Seven plug-in modules need a roof and a rear wall; power gear stands on the roof. Datum: middle of the case's lower front edge (x,y,z; mm).

- Case inside: x ±219.8, floor z 1.2. M3 screws enter at y 75/235, z 95.9, and from below at x -119.5/-24.5/70.5, y 264.5.
- Partitions end at z 87.4, y 254; M3 threads at x -189.5/-94.5/0.5/95.5/190.5, y 20/236. Front plates share those at y 20; their feet lie on the roof to y 26. The case's front lips, beside the bays, end at y 1.2.
- Bay middles x ±47.5/±142.5, floors z 1.2/44.9; upper left holds only the signal unit, without socket, board screws or pin. From each: socket 44x14 at (-20,22); board screws (-12.5,7.5/36.5); 4 mm guide pin (-3.5,37), controller (upper, x -47.5) 7 high.
- Rectifier air leaves 4.5 to 41.5 right, and above and below the socket; no 12 mm finger through.
- On top: M5 (-70,104)(182,104)(-70,128)(70,128)(157,128)(157,195); M4 (95,163)(95,227)(125,236)(-45,236); M3 (-169,81)(-139,81)(-91,87)(201,87); cable (-110,225).
- Push: 80 N a module. 1,500 a year.

Roof and rear wall are one sheet of galvanised steel, 1.2 mm, punched and folded. The bend joins them without a seam, so the roof takes most of the push on the upper sockets. A 14 mm foot screws the wall to the floor and takes most of the push on the lower ones, and 14 mm flanges turned up at the sides screw to the case.

The wall stands at y 256, 2 mm behind the partitions. Each socket has a 46 x 15 mm opening, 1 mm wider a side than the socket. Behind each rectifier are four slots of 8.2 x 33.6 mm and two of 21 x 7.5 mm: 1,417 mm2, all too narrow for a 12 mm finger.

Studs, standoffs and guide pins are pressed into plain holes, so nothing is welded. Screws from outside, and those of the small bracket, find drawn M3 collars. The roof's rear screws are countersunk. At y 20 the holes are only clearance, as the front plates' screws pass through to the partitions.

The model, in CadQuery:

```python
"""Upper deck. The roof of the bays, folded down into their rear wall."""

import math

import cadquery as cq

X, Y, Z = cq.Vector(1, 0, 0), cq.Vector(0, 1, 0), cq.Vector(0, 0, 1)

WIDTH = 442
SHEET = 1.2
BEND = 2 * SHEET
LIP, SILL = 14, 26  # flanges
INSIDE = WIDTH / 2 - SHEET
LIP_SCREW = 8.5  # from a flange's back to its screws
SEAM = 0.5
M3_CLEAR = 3.4
SUNK_HEAD = 5.4  # low heads, for thin sheet
SUNK_HOLE = 3.7
STANDOFF_D, BOARD_STANDOFF_D = 4.2, 5.4  # barrels: the wider one seats the sockets' ears round their oversize holes
BAY_PITCH = 95
BAY_H = 42.5
PARTITION_L = 254
BAY_X = [BAY_PITCH * (k - 1.5) for k in range(4)]
PARTITION_X = [BAY_PITCH * (k - 2) for k in range(5)]
ROW_Z = [SHEET, SHEET + BAY_H + SHEET]
DECK_Z = ROW_Z[1] + BAY_H + SHEET  # top of the upper deck
RECTIFIER_BAYS = [(x, ROW_Z[0]) for x in BAY_X] + [(x, ROW_Z[1]) for x in BAY_X[2:]]
CONTROLLER_BAY = (BAY_X[1], ROW_Z[1])
BAYS = RECTIFIER_BAYS + [CONTROLLER_BAY]
FIX_X, FIX_Y = 0.5, (20, 236)  # collars in a partition's flanges
WALL_Y = 256  # rear wall of the bays
AIR_X, AIR_SLOT, AIR_PITCH = 23, (8.2, 33.6), 9.6  # four slots behind each rectifier, too narrow for a finger
SMALL_AIR_X, SMALL_AIR = -30.5, (21, 7.5)  # and one above and below its socket: 40% of its face in all
SOCKET_X, SOCKET_Z, SOCKET = -20, 22, (44, 16, 14)
SOCKET_EARS = [(7.5, s * 14.5) for s in (-1, 1)]
PIN_D = 4
PIN_X = -3.5
RECTIFIER_KEY, CONTROLLER_KEY = 37, 7  # the pin's height keys each bay: the wrong module meets it with a closed face
BOARD_HOLES = [(x + SOCKET_X + dx, z + SOCKET_Z + dz) for x, z in BAYS for dx, dz in SOCKET_EARS]
ALARM_HOLES = [(-91, 87), (201, 87)]
LIVE_X = 70
POST_X = (-70, 157, 182)
POST_Y = (104, 128)
CONTACTOR_X = 95
CONTACTOR_Y = 195
CONTACTOR_FEET = 64
RETURN_POSTS = [(POST_X[0], POST_Y[0]), (POST_X[2], POST_Y[0])]
LIVE_POSTS = [(POST_X[0], POST_Y[1]), (LIVE_X, POST_Y[1])]
BATTERY_POSTS = [(POST_X[1], POST_Y[1]), (POST_X[1], CONTACTOR_Y)]
RAIL = cq.Vector(-154, 69, 141)
BRACKET_FOOT = 24
BRACKET_FIX = 30
HARNESS_X = (125, -45)
HARNESS_Y = 246
BAND_FIX = 10
GROMMET, GROMMET_HOLE = (-110, 225), 8

# places on the side flanges (y, z)
DECK_SIDES = [(y, DECK_Z - SHEET + LIP_SCREW) for y in (75, 235)]

# places on the deck and the rear lip (x, y)
WALL_SCREWS = [(x + AIR_X, WALL_Y + LIP_SCREW) for x in BAY_X[:3]]
SILL_SCREWS = [(x + FIX_X, FIX_Y[0]) for x in PARTITION_X]
DECK_SCREWS = [(x + FIX_X, FIX_Y[1]) for x in PARTITION_X]
BRACKET_SCREWS = [(RAIL.x + s * BRACKET_FIX / 2, RAIL.y + BRACKET_FOOT / 2) for s in (-1, 1)]
POST_STUDS = RETURN_POSTS + LIVE_POSTS + BATTERY_POSTS  # M5, the largest that clinches in this sheet
CONTACTOR_STUDS = [(CONTACTOR_X, CONTACTOR_Y + s * CONTACTOR_FEET / 2) for s in (-1, 1)]
CLIP_STUDS = [(x, HARNESS_Y - BAND_FIX) for x in HARNESS_X]
DECK_STUDS = CONTACTOR_STUDS + CLIP_STUDS

# places on the rear wall (x, z)
GUIDE_PINS = [(x + PIN_X, z + (CONTROLLER_KEY if (x, z) == CONTROLLER_BAY else RECTIFIER_KEY)) for x, z in BAYS]
SOCKETS = [(x + SOCKET_X, z + SOCKET_Z) for x, z in BAYS]
AIR_SLOTS = [(x + AIR_X + AIR_PITCH * (k - 1.5), z + SOCKET_Z) for x, z in RECTIFIER_BAYS for k in range(4)]
SMALL_AIR_SLOTS = [
    (x + SMALL_AIR_X, z + SOCKET_Z + s * (AIR_SLOT[1] - SMALL_AIR[1]) / 2) for x, z in RECTIFIER_BAYS for s in (-1, 1)
]


def flange(start, end, out, up, leg, t=SHEET):
    """A square bend and its leg. start and end lie on the sharp outer corner; out points off the base, up along the leg."""
    plane = cq.Plane(origin=start, xDir=out, normal=out.cross(up))
    run = cq.Vector(*end) - cq.Vector(*start)
    c = math.sqrt(0.5)
    return (
        cq.Workplane(plane)
        .moveTo(-2 * t, 0)
        .threePointArc((-2 * t + 2 * t * c, 2 * t - 2 * t * c), (0, 2 * t))
        .lineTo(0, leg)
        .lineTo(-t, leg)
        .lineTo(-t, 2 * t)
        .threePointArc((-2 * t + t * c, 2 * t - t * c), (-2 * t, t))
        .close()
        .extrude(run.dot(plane.zDir))
    )


def collars(body, plane, origin, points, direction):
    """Drawn collars, tapped M3, from the outer face of a sheet."""
    depth = direction * (SHEET + 1.1)
    barrels = cq.Workplane(plane, origin=origin).pushPoints(points).circle((3 + SHEET) / 2).extrude(depth)
    bores = cq.Workplane(plane, origin=origin).pushPoints(points).circle(3 / 2).extrude(depth)
    return body.union(barrels).cut(bores)


edge, under, back = INSIDE - BEND, DECK_Z - SHEET, WALL_Y + SHEET

deck = cq.Workplane("XY", origin=(-edge, SHEET + SEAM, under)).box(
    2 * edge, back - BEND - SHEET - SEAM, SHEET, centered=False
)
deck = deck.union(flange((-edge, back, DECK_Z), (edge, back, DECK_Z), Y, Z * -1, DECK_Z - SHEET - BEND))
deck = deck.union(flange((-edge, WALL_Y, SHEET), (edge, WALL_Y, SHEET), Z * -1, Y, LIP))
for s in (-1, 1):
    deck = deck.union(flange((s * INSIDE, SILL + 1, under), (s * INSIDE, PARTITION_L, under), X * s, Z, LIP))

# rear wall: sockets, air, standoffs and guide pins
deck = (
    deck.copyWorkplane(cq.Workplane("XZ", origin=(0, WALL_Y, 0)))
    .pushPoints(SOCKETS)
    .rect(SOCKET[0] + 2, SOCKET[2] + 1)
    .cutBlind(-SHEET)
    .pushPoints(AIR_SLOTS)
    .rect(*AIR_SLOT)
    .cutBlind(-SHEET)
    .pushPoints(SMALL_AIR_SLOTS)
    .rect(*SMALL_AIR)
    .cutBlind(-SHEET)
    .pushPoints(BOARD_HOLES)
    .hole(BOARD_STANDOFF_D, SHEET)
    .pushPoints(GUIDE_PINS)
    .hole(PIN_D, SHEET)
)

for s in (-1, 1):
    deck = collars(deck, "YZ", (s * INSIDE, 0, 0), DECK_SIDES, -s)
deck = collars(deck, "XY", (0, 0, SHEET), WALL_SCREWS, 1)
deck = collars(deck, "XY", (0, 0, DECK_Z), BRACKET_SCREWS, -1)

# holes in the deck itself
deck = (
    deck.copyWorkplane(cq.Workplane("XY", origin=(0, 0, DECK_Z)))
    .pushPoints(DECK_SCREWS)
    .cskHole(SUNK_HOLE, SUNK_HEAD, 90)
    .pushPoints(SILL_SCREWS)
    .hole(M3_CLEAR, SHEET)
    .pushPoints(ALARM_HOLES)
    .hole(STANDOFF_D, SHEET)
    .pushPoints(POST_STUDS)
    .hole(5, SHEET)
    .pushPoints(DECK_STUDS)
    .hole(4, SHEET)
    .pushPoints([GROMMET])
    .hole(GROMMET_HOLE, SHEET)
)

result = deck
```
